- Takes the drive from a toy's spring motor to its crankshaft and turns 4.8 times as fast as the main gear.
- Main gear: 48 teeth, module 0.5, pressure angle 20°, profile shift −0.3, 0.7 mm thick, 14.5 mm from the crankshaft's axis.
- Datum: a collar on the crankshaft, which stops the pinion. The main gear lies 0.9 to 1.6 mm from it.
- Crankshaft seat: 2.7 mm in diameter, 3.2 mm long from the collar, of which the last 0.3 mm is a lead-in cone down to 2.5 mm.
- It must also carry a 40-tooth sheet gear, 0.5 mm thick, whose near face is 2.2 mm from the collar. That gear's bore may be up to 5 mm, and it must not turn on the pinion.
- Main gear torque: 115 N mm at most.
- Dry air and a little oil; 100,000 a year.

A ratio of 4.8 from 48 teeth means 10 teeth here. So few would be badly undercut, so the profile is shifted outward by 0.3, which matches the main gear's −0.3 and keeps the 14.5 mm centres. The tooth force is 115 / 12 = 9.6 N.

The teeth are 2.2 mm long, far more than the main gear needs. They reach from the collar to the sheet gear and give it a shoulder. Beyond them a 3.6 mm hub passes through that gear and is riveted over into a head 4.2 mm wide.

C260 brass suits both steps: it spreads without cracking, and hobs well enough, though less cleanly than leaded brass. The bore is 2.65 mm, a press fit of 0.05 mm on the seat, with a small countersink at the hub's end. Under the tooth roots 0.7 mm of brass remains round the bore.

CAD program (FreeCAD, mm):

```python
"""Crank pinion, drawn as riveted. z = 0 is the near face of the sheet gear, and the collar is at z = 2.2."""

import FreeCAD as App
import Part
from FreeCAD import Vector
from math import acos, cos, degrees, pi, radians, sin, tan


def polar(r, angle):
    return Vector(r * cos(radians(angle)), r * sin(radians(angle)), 0)


MODULE, PRESSURE_ANGLE, SHIFT, BACKLASH = 0.5, 20, 0.3, 0.06
CRANK_TEETH = 10
GEAR_T = 0.5
PINION_FACE = 2.2
CRANK_PINION_HUB_D = 3.6
PINION_HEAD = (0.6, 0.5)  # of the riveted hub: how much wider, how high
CRANK_SEAT_D = 2.7
SHAFT_GRIP = 0.05
LEAD_IN = 0.15
CRANK_PINION_BORE = CRANK_SEAT_D - SHAFT_GRIP


def gear_outline(teeth, shift):
    """Involute teeth, the first one on +x."""
    pressure = radians(PRESSURE_ANGLE)
    pitch_r = MODULE * teeth / 2
    base_r, root_r, tip_r = pitch_r * cos(pressure), pitch_r - MODULE * (1.25 - shift), pitch_r + MODULE * (1 + shift)

    def half_tooth(r):
        roll = acos(min(base_r / r, 1))
        return degrees((pi / 2 + 2 * shift * tan(pressure) - BACKLASH / MODULE) / teeth + tan(pressure) - pressure - tan(roll) + roll)

    foot_r = max(base_r, root_r)
    mid_r = (foot_r + tip_r) / 2
    foot, mid, tip = half_tooth(foot_r), half_tooth(mid_r), half_tooth(tip_r)
    pitch = 360 / teeth
    edges = []
    for i in range(teeth):
        a = i * pitch
        edges += [
            Part.LineSegment(polar(root_r, a - foot), polar(foot_r, a - foot)).toShape(),
            Part.Arc(polar(foot_r, a - foot), polar(mid_r, a - mid), polar(tip_r, a - tip)).toShape(),
            Part.Arc(polar(tip_r, a - tip), polar(tip_r, a), polar(tip_r, a + tip)).toShape(),
            Part.Arc(polar(tip_r, a + tip), polar(mid_r, a + mid), polar(foot_r, a + foot)).toShape(),
            Part.LineSegment(polar(foot_r, a + foot), polar(root_r, a + foot)).toShape(),
            Part.Arc(polar(root_r, a + foot), polar(root_r, a + pitch / 2), polar(root_r, a + pitch - foot)).toShape(),
        ]
    return Part.Face(Part.Wire(edges))


def turned(profile):
    """A solid of revolution about z, from (radius, z) points."""
    points = [Vector(x, 0, z) for x, z in profile]
    face = Part.Face(Part.makePolygon(points + points[:1]))
    return face.revolve(Vector(0, 0, 0), Vector(0, 0, 1), 360)


bore = CRANK_PINION_BORE

r, (wider, high) = CRANK_PINION_HUB_D / 2, PINION_HEAD
end = -GEAR_T - high
rim = r + wider / 2
neck = [(rim, -GEAR_T), (r, -GEAR_T)]

part = gear_outline(CRANK_TEETH, SHIFT).extrude(Vector(0, 0, PINION_FACE))
part = part.fuse(turned([(0, 0), (0, end), (rim - LEAD_IN, end), (rim, end + LEAD_IN), *neck, (r, 0)]))
hole = turned([(0, end), (bore / 2 + LEAD_IN, end), (bore / 2, end + LEAD_IN), (bore / 2, PINION_FACE), (0, PINION_FACE)])

result = part.cut(hole).removeSplitter()
Part.show(result)
```
